Under a hood on the roof of a driverless vehicle, three cameras look ahead and to both sides, round the post of a lidar. This part holds them in fixed directions.

Datum: the post's axis on a flat mounting plate.

- Cameras: 26 × 26 × 24, 35 g, each with two M3 threads 18 apart, one above the other. Their centres stand 100 above the plate. Back faces: 40 ahead of the axis, and 88 to each side, 25 behind it.
- Post: foot 42 across, with four M5 screws on a 31 circle, which may clamp this part.
- Two more M5 screws: 62 to each side, 40.5 behind.
- Cable holes in the plate: 24 mm, 38 to each side, 3 ahead; keep them open.
- Vibration of a road vehicle; no resonance below 40 Hz.
- 600 a year.

If the three cameras sit on one piece of metal, their angles to each other come from the bending and not from the fitter. Only their roll about the line of sight is left to him: the play in the screw holes allows about 1.3° each way. So I cut one blank of 2 mm aluminium and fold up three uprights, 118 high, from a common base.

The base lies under the lidar's post. The post's four screws and two at the sides clamp it flat, so the cameras also keep their place to the lidar. The two 24 mm cable holes go through it. Between the uprights the base is cut back, 14 mm from the side bends and 12 from the front one, so each folds freely.

Stiffness sets the section. A side upright is 45 wide: bent at the camera's height it gives 6.3 N/mm on a rigid foot. But its screw stands 26 inboard, and when the upright leans inward, that much of the base lifts with it. This adds 3 × 26/100 = 78% to the give and leaves 3.5 N/mm. With 35 g of camera and a share of its own weight that makes about 45 Hz. The screw also sits 13 off the upright's middle, which costs some more, so 2 mm sheet, as drawn, has no safe margin over the 40 asked. Before the part is made, the sheet must become 2.5 mm: by the same sum that gives about 60 Hz, and the post then stands 0.5 higher. In 1.5 mm sheet it would drop to about 30. The screw holes are 3.4 mm, 91 and 109 above the base.

The model, in CadQuery:

```python
"""Camera bracket. The mounting plate's top is z = 0; the post's axis stands at x = 0, y = -765, and ahead is -y."""

import cadquery as cq

CLEAR = {3: 3.4, 4: 4.5, 5: 5.5, 6: 6.6, 8: 9, 10: 10.2}  # clearance holes
LIDAR_Y = 765
CAMERA_Z = 1278
CAMERA_Y = 740
TUBE = 25
FRAME_Y = 737
FRAME_TOP = 1172
HOOP_Y = FRAME_Y - TUBE / 2
PLATE_T = 6
PLATE_SCREW_X = 62
PLATE_CABLE = (38, 768, 24)
MAST_PCD = 31
CAMERA_BRACKET_T, CAMERA_FRONT_Y, CAMERA_SIDE_X, CAMERA_PITCH = 2, 805, 88, 18
SIDES = (1, -1)


def block(xs, ys, zs):
    size = (xs[1] - xs[0], ys[1] - ys[0], zs[1] - zs[0])
    return cq.Workplane("XY").box(*size, centered=False).translate((xs[0], ys[0], zs[0]))


def turret_floor_holes():
    mast = cq.Workplane("XY", origin=(0, -LIDAR_Y, 0)).polarArray(MAST_PCD / 2, 45, 360, 4).circle(CLEAR[5] / 2).extrude(10)
    plate = cq.Workplane("XY").pushPoints([(side * PLATE_SCREW_X, -HOOP_Y) for side in SIDES]).circle(CLEAR[5] / 2).extrude(10)
    cable = cq.Workplane("XY").pushPoints([(side * PLATE_CABLE[0], -PLATE_CABLE[1]) for side in SIDES]).circle(PLATE_CABLE[2] / 2).extrude(10)
    return mast.union(plate).union(cable)


high, t = CAMERA_Z + 18 - FRAME_TOP - PLATE_T, CAMERA_BRACKET_T
bend = t  # inner bend radius
camera_z = CAMERA_Z - FRAME_TOP - PLATE_T

# The side cameras' channel
ys = (-CAMERA_Y - 20, -CAMERA_Y + 25)
inside = block((t - CAMERA_SIDE_X, CAMERA_SIDE_X - t), ys, (t, high + t)).edges("|Y and <Z").fillet(bend)
channel = block((-CAMERA_SIDE_X, CAMERA_SIDE_X), ys, (0, high)).edges("|Y and <Z").fillet(bend + t).cut(inside)

# The front camera's angle
inside = block((-22, 22), (t - CAMERA_FRONT_Y, -CAMERA_Y + t), (t, high + t)).edges("|X and <Y and <Z").fillet(bend)
angle = block((-22, 22), (-CAMERA_FRONT_Y, -CAMERA_Y), (0, high)).edges("|X and <Y and <Z").fillet(bend + t).cut(inside)

floor = block((14 - CAMERA_SIDE_X, CAMERA_SIDE_X - 14), (12 - CAMERA_FRONT_Y, -CAMERA_Y), (0, t))

# Camera screws
screws = [(0, side * CAMERA_PITCH / 2) for side in SIDES]
front_holes = cq.Workplane("XZ", origin=(0, -CAMERA_FRONT_Y, camera_z)).pushPoints(screws).circle(CLEAR[3] / 2).extrude(-3)
side_holes = cq.Workplane("YZ", origin=(0, -CAMERA_Y, camera_z)).pushPoints(screws).circle(CLEAR[3] / 2).extrude(CAMERA_SIDE_X + 1, both=True)

result = (
    channel.union(angle)
    .union(floor)
    .cut(turret_floor_holes())
    .cut(front_holes)
    .cut(side_holes)
)
```
